Each air cylinder needs a type label that stays readable for the life of the machine. It goes on a flat, anodised aluminium strip on the cylinder's port side. The strip is 18 mm wide between its rounded edges, and the barrel offers 39.5 mm of length. Print needs at least 15 x 18 mm.

Expect grease, wiping and -20 to +80 °C. A pull tab on a transport plug lies 0.2 mm above the strip and may pass over the label. Quantity: 20,000 a year.

Self-adhesive polyester film withstands grease and the temperature range, which paper would not. Cut on a steel-rule die, it needs no other shaping.

At 17.5 mm wide it leaves 0.25 mm to each rounded edge, so no border hangs over a curve and lifts. The 20 mm length holds the print with a margin and stays well within the barrel. Corners of R1 are harder to peel than square ones. The film is 0.1 mm thick and passes under the plug's tab with 0.1 mm to spare.

CAD program (FreeCAD, mm):

```python
"""Label."""

import FreeCAD as App
import Part
from FreeCAD import Vector

LABEL_W, LABEL_L, LABEL_T, LABEL_R = 17.5, 20, 0.1, 1

# Rounded outline, centred on the origin
x, y = LABEL_W / 2, LABEL_L / 2
xi, yi = x - LABEL_R, y - LABEL_R
d = LABEL_R * 0.5 ** 0.5

outline = Part.Wire([
    Part.LineSegment(Vector(-xi, -y, 0), Vector(xi, -y, 0)).toShape(),
    Part.Arc(Vector(xi, -y, 0), Vector(xi + d, -yi - d, 0), Vector(x, -yi, 0)).toShape(),
    Part.LineSegment(Vector(x, -yi, 0), Vector(x, yi, 0)).toShape(),
    Part.Arc(Vector(x, yi, 0), Vector(xi + d, yi + d, 0), Vector(xi, y, 0)).toShape(),
    Part.LineSegment(Vector(xi, y, 0), Vector(-xi, y, 0)).toShape(),
    Part.Arc(Vector(-xi, y, 0), Vector(-xi - d, yi + d, 0), Vector(-x, yi, 0)).toShape(),
    Part.LineSegment(Vector(-x, yi, 0), Vector(-x, -yi, 0)).toShape(),
    Part.Arc(Vector(-x, -yi, 0), Vector(-xi - d, -yi - d, 0), Vector(-xi, -y, 0)).toShape(),
])
label = Part.Face(outline).extrude(Vector(0, 0, LABEL_T))

result = label
Part.show(result)
```
